This is the body-side half of a toy robot's right forearm, and it carries the elbow's eye. Measure down from the elbow axis and sideways from the seam with the outer half. Outward of the seam, a barrel of 18 mm bore turns on the eye through 90 degrees. It squeezes a 15 x 1.8 mm O-ring within the first 3 mm, and a 2.2 mm stop rib crosses it from 3.3 mm on. Its 5.2 mm boss enters the eye by 3.35 mm and ends in a 7 mm washer. The outer half's 5.2 mm screw bosses enter by 1.5 mm, 20 and 46 mm down. The wrist ends 67 mm down inside a glove opening of 16.2 mm. It holds the hand's 7.5 x 4.5 mm stem by a 10.2 mm wide collar, 1.9 to 4.8 mm above that end. The upper arm's underside lies 11.5 mm above the elbow axis and rises to 14 mm at 19 mm forward; the bent forearm must clear it. The elbow slips at 0.075 N m. 40,000 a year.

The eye does three jobs on one axis: pivot, ring seat and stop. A hollow spigot of 15 mm carries the O-ring over its first 3 mm. Beyond that only two opposite quarters rise, to 7 mm, and the barrel's rib swings 90 degrees between them with 3.7 mm of overlap. The forearm's front edge sets whether the elbow reaches the bent stop. Its corner lies 30 mm down and 17.5 mm forward of the axis, so at 90 degrees the edge stands 13.6 mm above the axis at 19 mm forward, 0.4 mm under the upper arm. With the corner at 20 mm, the two would meet about 1.4 degrees before the stop and overlap by 0.6 mm at full bend. The outer half shares this edge, so its designer is asked to bring the same corner back by 2.5 mm, to 17.5 mm.

Inside, a 5.6 mm bore takes the boss with 0.2 mm of clearance all round. Its floor ends 3.1 mm in, so the washer at 3.35 mm runs clear and the screw can't brake the joint. Crossed webs, 1 mm thick, tie spigot and pivot tube to the eye's wall.

The shell is moulded in ABS, 1.6 mm thick, parted at the seam. Screw tubes have recesses for the other half's bosses, which line the halves up. At the wrist, the end wall and a rib 5 mm above the wrist's end trap the stem's collar, so the hand needs no screw.

The model, in CadQuery:

```python
"""Forearm inner right."""

from math import atan2, radians, tan
import cadquery as cq

WALL = 1.6
DRAFT, BORE_DRAFT = 0.7, 0.55
PLAY = 0.1
TALL = 45  # ribs and bosses run up into the shell's roof
CLEAR_R = 1.45
WELL_R = 2.75
BOSS_R, TUBE_R = 2.6, 4.1
SPIGOT, SEAT = 1.5, 1.6  # the boss enters the tube so far; the floor under the head
ELBOW_R = 10.5
RING_D = 15
RING_ROOM = 3
STOP_RIB, STOP_H = 2.2, 7
WASHER_R = 3.5
# The front corner, 17.5 forward, keeps the bent forearm clear of the upper arm; the outer half needs the same seam
FOREARM_SEAM = ((-8, -55, 3), (8, -55, 3), (17.5, -30, 8), (11, -11.5, 3), (-12.5, -11.5, 2), (-19, -30, 8))
FOREARM_BAND = ((-7.7, -54.7, 3), (7.7, -54.7, 3), (17.1, -30, 8), (10.8, -11.8, 3), (-12.3, -11.8, 2), (-18.6, -30, 8))
FOREARM_INNER = ((0, 0, FOREARM_SEAM), (4.5, 1.5, FOREARM_BAND),
                 (13, 1.5, ((-4.5, -46, 3), (4.5, -46, 3), (11, -32, 5), (6.5, -19, 4), (-7, -19, 4), (-10.5, -32, 5))))
EYE_W = 8.5
FOREARM_SCREWS = ((0, -20), (0, -46))
WRIST, WRIST_R = -67, 7.5
STEM_W, STEM_T = 7.5, 4.5


def blended(corners):
    """Three points for each corner (point, blend): where the blend starts, the corner, where it ends."""
    points = []
    for i, (p, blend) in enumerate(corners):
        before, after = corners[i - 1][0] - p, corners[(i + 1) % len(corners)][0] - p
        points += [p + before * min(blend / before.Length, 0.48), p, p + after * min(blend / after.Length, 0.48)]
    return points


def inside(rings, wall):
    """The corners of a pod's levels, moved in by wall, square to the facets that meet there."""
    count, moved = len(rings[0]), []

    def facet(k, i):
        j = (i + 1) % count
        return (rings[k + 1][j][0] - rings[k][i][0]).cross(rings[k + 1][i][0] - rings[k][j][0]).normalized()

    for k, ring in enumerate(rings):
        top, row = k == len(rings) - 1, []
        for i, (p, blend) in enumerate(ring):
            normals = [facet(a, b % count) for a in (k - 1, k) if 0 <= a < len(rings) - 1 for b in (i - 1, i)]
            step = cq.Vector(0, 0, wall * top)
            for _ in range(30):
                pull = sum((n * (wall - n.dot(step)) for n in normals), cq.Vector()) * (1 / len(normals))
                step += cq.Vector(pull.x, pull.y, pull.z * (k > 0 and not top))
            come, go = p - ring[i - 1][0], ring[(i + 1) % count][0] - p
            turn = atan2(come.cross(go).z, come.dot(go))
            row.append((p - step, max(blend - wall * tan(turn / 2), 0.4)))
        moved.append(row)
    return moved


def ring_edges(ring):
    """The edges of a level: a curve in each corner and a line to the next."""
    edges = []
    for i in range(0, len(ring), 3):
        edges.append(cq.Edge.makeBezier(ring[i:i + 3]))
        edges.append(cq.Edge.makeBezier([ring[i + 2], ring[(i + 3) % len(ring)]]))
    return edges


def flank(low, high):
    """The straight faces between two levels."""
    return [cq.Face.makeRuledSurface(a, b) for a, b in zip(ring_edges(low), ring_edges(high))]


def shoulder(low, corner, high):
    """The curved faces that blend one flank into the next."""
    wires = []
    for t in (0, 0.25, 0.5, 0.75, 1):
        ring = [a * (1 - t) ** 2 + b * (2 * t * (1 - t)) + c * t ** 2 for a, b, c in zip(low, corner, high)]
        wires.append(cq.Wire.assembleEdges(ring_edges(ring)))
    return [face for face in cq.Solid.makeLoft(wires).Faces() if face.geomType() != "PLANE"]


def pod(levels, wall=0.0):
    """A crowned body, lofted from the seam through its levels. With wall it is the room inside."""
    rings = [[(cq.Vector(x, y, height), blend) for x, y, blend in corners] for height, _, corners in levels]
    rings = [blended(ring) for ring in (inside(rings, wall) if wall else rings)]

    def between(a, b, t):
        return [p + (q - p) * t for p, q in zip(a, b)]

    def share(a, b, blend):
        return min(blend * len(a) / sum((q - p).Length for p, q in zip(a, b)), 0.48)

    middle = sum(rings[-1], cq.Vector()) * (1 / len(rings[-1]))
    rings.append([(p + middle) * 0.5 for p in rings[-1]])
    last = first = rings[0]
    faces = []
    for k in range(1, len(levels)):
        blend = max(levels[k][1] - wall / 3, 0.3)
        start, end = (between(rings[k], rings[j], share(rings[k], rings[j], blend)) for j in (k - 1, k + 1))
        faces += flank(last, start) + shoulder(start, rings[k], end)
        last = end
    faces += [cq.Face.makeFromWires(cq.Wire.assembleEdges(ring_edges(ring))) for ring in (first, last)]
    return cq.Workplane(obj=cq.Solid.makeSolid(cq.Shell.makeShell(faces)))


def block(x0, x1, y0, y1, z0, z1, draft=DRAFT):
    """A box that narrows on the way up by the draft angle, or widens if that is negative."""
    width, depth, height = x1 - x0, y1 - y0, z1 - z0
    base = cq.Workplane("XY", origin=((x0 + x1) / 2, (y0 + y1) / 2, z0)).rect(width, depth)
    if not draft:
        return base.extrude(height)
    inset = height * tan(radians(draft))
    return base.workplane(offset=height).rect(width - 2 * inset, depth - 2 * inset).loft(ruled=True)


def rib(x0, x1, y0, y1, z0=0):
    """A wall that hangs from a shell's roof down to z0."""
    return block(x0, x1, y0, y1, z0, TALL, -DRAFT)


def disc(x, y, *profile):
    """A round body about an upright line, from (radius, z) pairs."""
    points = [(0, profile[0][1]), *profile, (0, profile[-1][1])]
    body = cq.Workplane("XZ").polyline(points).close().revolve(360, (0, 0, 0), (0, 1, 0))
    return body.rotate((0, 0, 0), (0, 0, 1), 17).translate((x, y, 0))


def post(x, y, r, z0, z1, draft=0.0):
    return disc(x, y, (r, z0), (r - abs(z1 - z0) * tan(radians(draft)), z1))


def screw_tube(x, y, joint=SPIGOT):
    return post(x, y, TUBE_R, joint - SPIGOT, TALL, -DRAFT)


def screw_well(x, y, joint=SPIGOT):
    """Through a tube: the recess for the other half's boss, the clearance hole and the well for the head."""
    mouth = WELL_R + (TALL - joint) * tan(radians(DRAFT))
    return disc(x, y, (BOSS_R + 0.4, joint - SPIGOT - 0.1), (BOSS_R + PLAY, joint - SPIGOT + 0.4), (BOSS_R + PLAY, joint), (CLEAR_R, joint),
                (CLEAR_R, joint + SEAT), (WELL_R, joint + SEAT), (mouth, TALL + 2))


def forearm_body(wall=0.0):
    """The inner half of the forearm with its wrist and the elbow's eye, or the room in it."""
    r = WRIST_R - wall
    wrist = (
        cq.Workplane("XZ", origin=(0, -45, 0))
        .moveTo(r, 0).threePointArc((0, r), (-r, 0)).close()
        .extrude(30)
        .intersect(block(-10, 10, WRIST + wall, -40, 0, 10))
    )
    r, top = ELBOW_R - wall, EYE_W - wall
    rings = [(r - 0.1, 4.4), (r - 0.22, 4.5), (r - 0.26, 6), (r - 0.38, 6.1), (r - 0.42, top - 0.5)]  # two faint steps, outside only
    eye = disc(0, 0, (r, 0), *([(r - 0.15, top - 0.6)] if wall else rings), (r - 0.8, top))
    neck = block(wall - 8, 8 - wall, -17, -3, 0, EYE_W - 1.2 - wall)
    return pod(FOREARM_INNER, wall).union(wrist).union(eye).union(neck)


def stem_notch(y):
    return block(-STEM_W / 2 - PLAY, STEM_W / 2 + PLAY, y - 3, y + 3, -1, STEM_T / 2 + PLAY, 0)


def wrist_rib():
    return rib(-WRIST_R, WRIST_R, WRIST + 5, WRIST + 6.3)


def eye_spigot():
    """A spigot for the O-ring, two quarters of which rise on as the elbow's stops."""
    r, edge, taper = RING_D / 2, STOP_RIB / 2 + 0.06, tan(radians(BORE_DRAFT))
    lean = (STOP_H - RING_ROOM / 2) * taper
    quarter = block(-edge, 12, -edge, 12, -STOP_H - 0.1, -RING_ROOM)
    return (
        post(0, 0, r - lean, -STOP_H, TALL, -BORE_DRAFT)
        .cut(post(0, 0, r - 1.35 + lean, -STOP_H - 1, TALL + 1, BORE_DRAFT))
        .cut(quarter)
        .cut(quarter.rotate((0, 0, 0), (0, 0, 1), 180))
    )


def eye_fittings():
    """In the eye: the pivot's tube and four webs."""
    web = rib(-0.5, 0.5, 1 - ELBOW_R, ELBOW_R - 1, 0.1)
    webs = [web.rotate((0, 0, 0), (0, 0, 1), turn) for turn in (45, 135)]
    return [post(0, 0, WASHER_R + 1.35, SPIGOT, TALL, -DRAFT), *webs]


def pivot_well():
    r, floor = BOSS_R + 0.2, SPIGOT + SEAT
    return disc(0, 0, (r + 0.6, -0.1), (r + 0.4, SPIGOT - 0.1), (r, SPIGOT + 0.3), (r, floor), (WASHER_R + 0.2, floor), (WASHER_R + 0.35, EYE_W + 4))


def make_forearm_inner_left():
    outer = forearm_body().union(disc(0, 0, (6, EYE_W - 0.5), (5.7, EYE_W + 1.6), (5, EYE_W + 2.3)))
    spigot = eye_spigot()
    fittings = [spigot, *eye_fittings(), *(screw_tube(x, y) for x, y in FOREARM_SCREWS), wrist_rib()]

    # The fittings are left standing in the room; the spigot reaches beyond the seam
    room = forearm_body(WALL)
    for fitting in fittings:
        room = room.cut(fitting)
    part = outer.cut(room).union(spigot.intersect(block(-300, 300, -300, 300, -TALL, 0, 0)))

    part = part.cut(stem_notch(WRIST)).cut(stem_notch(WRIST + 7.5)).cut(pivot_well())
    for x, y in FOREARM_SCREWS:
        part = part.cut(screw_well(x, y))
    return part.cut(block(-1.2, 1.2, WRIST + 7.2, WRIST + 10.5, 4, 12, -DRAFT))  # the slot in the wrist


result = make_forearm_inner_left().mirror("YZ")
```
